- Carries the right end of a 3D printer's moving cross beam along a guide rail.
- Datum: x outward from the rail's centreline, y rearward from the cross beam's, z up from the ball blocks' tops.
- Below: two ball blocks, 34 mm wide and 61.4 mm long, at y −97.3 and −14.7, each with M4 threads on a 26 mm square.
- Also below: a belt clamp 30 × 70 mm about (33, −100), with M3 threads at x 22 and 44, y −130.5 and −69.5. The belt pulls 195 N.
- On top: the cross beam, 32 mm wide, ending at x 16; its underside slot takes M6 nuts. A motor mount with M4 screws on a 47.14 mm square about (46, −33.6).
- Inner edge: x −54, where an 8 mm bumper is glued at y −47.
- Room: at the ends of travel, housings fill x ±16 beyond y −134 and 22, up to z 8. A cable chain runs at x 88.
- Rear edge: the inductive home switch, 12 mm square about x −22 and z 4, looks at it. At the rear end of travel the switch's face stands at y 19, and it needs metal within 3.2 mm.
- 200 a year.

All but the bumper and the home switch meet this part on two parallel faces, so a flat plate will do: 8 mm 6061, laser-cut, then drilled, tapped and countersunk in a jig. Eight millimetres gives the M4 motor screws nearly two diameters of thread and the bumper an edge as high as itself.

The outline follows the neighbours. Over the blocks the plate stops at y −128, level with the front block's end. The belt clamp reaches y −135, so from x 18 outward a nose runs on to −138 and passes the end housing with 2 mm to spare. The outer edge at x 82 leaves 6 mm to the chain. The rear edge at y 16, level with the rear block's end, comes to 3 mm from the home switch's face, within its 3.2 mm.

Two of the block screws lie under the cross beam, so all eight are countersunk. The beam's own two M6 screws come from below, at x −25 and −44, where their heads clear the block's side.

The belt pulls 33 mm off the rail. That moment, 195 × 33 = 6400 N mm, puts only 78 N sideways on each block, as they stand 82.6 mm apart. The plate is tumbled and anodised.

The part in CadQuery (millimetres):

```python
"""Right carriage. Here x runs from the printer's middle, so the rail's centreline is at x = 704; y and z are as in the brief."""

import math
import cadquery as cq

CELL = 32
CLEAR = {3: 3.4, 4: 4.5, 5: 5.5, 6: 6.6, 8: 9}
SINK = 2.24
MOTOR_HOLES = 47.14
BELT_PITCH = 3
BELT_BACK = 1.2
PITCH_LINE = 0.38
LONG_BELT_W = 15
SMALL = 20
HUB_L = 7
SMALL_R = SMALL * BELT_PITCH / math.tau - PITCH_LINE
BELT_R = SMALL_R + BELT_BACK
JAW_HOLES = (61, 22)
BLOCK_L = 61.4
BLOCK_H = 28
BLOCK_HOLES = 26
Y_BEAM_X = 704
PLATE_T = 8
Y_PULLEY_X = Y_BEAM_X + CELL / 2 + 1
Y_BELT_X = Y_PULLEY_X + HUB_L + 1.5 + LONG_BELT_W / 2
PLATE_X, PLATE_Y, PLATE_NOSE = (650, 786), (-128, 16), 10
Y_BLOCK_YS = (PLATE_Y[0] + BLOCK_L / 2, PLATE_Y[1] - BLOCK_L / 2)
Y_JAW_Y, BEAM_SCREW_XS = -100, (660, 679)
BACK_Y = -CELL / 2 - BLOCK_H
X_BELT_Y = BACK_Y + BELT_R
X_MOTOR_X = 750


def grid(a, b, x=0, y=0):
    return [(x + i * a / 2, y + j * b / 2) for i in (-1, 1) for j in (-1, 1)]


block_screws = [p for y in Y_BLOCK_YS for p in grid(BLOCK_HOLES, BLOCK_HOLES, Y_BEAM_X, y)]
jaw_screws = grid(*JAW_HOLES[::-1], Y_BELT_X, Y_JAW_Y)

(inner, outer), (nose, tail) = PLATE_X, PLATE_Y
step = Y_PULLEY_X + 1
corners = [(inner, tail), (inner, nose), (step, nose), (step, nose - PLATE_NOSE), (outer, nose - PLATE_NOSE), (outer, tail)]

plate = cq.Workplane("XY").polyline(corners).close().extrude(PLATE_T).edges("|Z").fillet(4)

result = (
    plate.faces(">Z")
    .workplane(origin=(0, 0, PLATE_T))
    # Holes for ISO 10642 screws.
    .pushPoints(block_screws)
    .cskHole(CLEAR[4], SINK * 4, 90)
    .pushPoints(jaw_screws)
    .hole(CLEAR[3])
    .pushPoints([(x, 0) for x in BEAM_SCREW_XS])
    .hole(CLEAR[6])
    .pushPoints(grid(MOTOR_HOLES, MOTOR_HOLES, X_MOTOR_X, X_BELT_Y))
    .hole(4)
)
```
